- Carries a robot's fixed arm out from its shoulder plate.
- Distances are sideways from the robot's middle plane.
- The shoulder plate is steel, 6 mm thick, from 147 to 153 mm, with an open seat 20.4 mm wide. The stub should end 1 mm short of the plate's inner face, to leave room for the weld.
- The arm is a vertical 20 × 20 mm steel tube centred at 195 mm. It is turned 14° about the vertical, so that the forearm points inward. Its top and the stub's are level.
- Load: two trays hang from the arms, 0.28 and 0.30 m ahead of the shoulder, and carry 100 N and 50 N. With their carrier they weigh about 25 N. If one arm takes it all, that is 175 N and a 50 N m twist.
- Sag at the tray should stay unnoticed.
- 200 a year, for left and right alike.

Twist governs here, and a closed square tube resists it well while fitting both the seat and the arm. I saw it from 20 × 20 mm mild steel tube with a 3 mm wall and weld both ends.

The wall's middle line encloses 284 mm², so 50 N m gives 50,000/(2 × 284 × 3) = 29 MPa of shear. The stub turns by about 0.09°, which lowers the trays by 0.4 mm.

One end is square. The other is mitred at 14°, so the turned arm tube lies flat against the rear wall and most of the top and bottom. The front wall misses it: this wall lies 7 to 10 mm ahead of the centre line, and the arm's front edge, rounded to 3 mm, reaches only 7.3 mm. The gap is 1.7 mm at the wall's inside and widens forward. Fill it with weld over the stub's whole height, in two passes, to a throat of at least 2 mm; left open, the joint no longer closes the tube against twist. From 148 mm to the arm's near face the length on the centre line is 36.7 mm. The same piece turned over serves the other shoulder, so two saw cuts make every stub.

The part in CadQuery (millimetres):

```python
"""Arm stub. Z = 0 is its square end, 148 mm from the robot's middle plane; Z points outward and X to the robot's rear."""

import math
import cadquery as cq

SHOULDER_X = 147
ARM_X = 195
ARM_YAW = 14
TUBE = 20
SUNK = 1
STUB_WALL, STUB_R = 3, 4  # the stub at each shoulder is twisted by the whole load of its arm


def square_bar(side, long, r):
    return cq.Workplane("XY").rect(side, side).extrude(long).edges("|Z").fillet(r)


def square_tube(side, wall, long, r):
    return square_bar(side, long, r).cut(square_bar(side - 2 * wall, long, r - wall))


STUB_L = ARM_X - SHOULDER_X - SUNK - TUBE / 2 / math.cos(math.radians(ARM_YAW))
RISE = TUBE * math.tan(math.radians(ARM_YAW))

# everything beyond the slanted end
beyond = (
    cq.Workplane("XZ")
    .polyline([
        (-TUBE, STUB_L - RISE),
        (TUBE, STUB_L + RISE),
        (TUBE, STUB_L + TUBE),
        (-TUBE, STUB_L + TUBE),
    ])
    .close()
    .extrude(TUBE, both=True)
)

stub = square_tube(TUBE, STUB_WALL, STUB_L + 10, STUB_R).cut(beyond)

result = stub
```
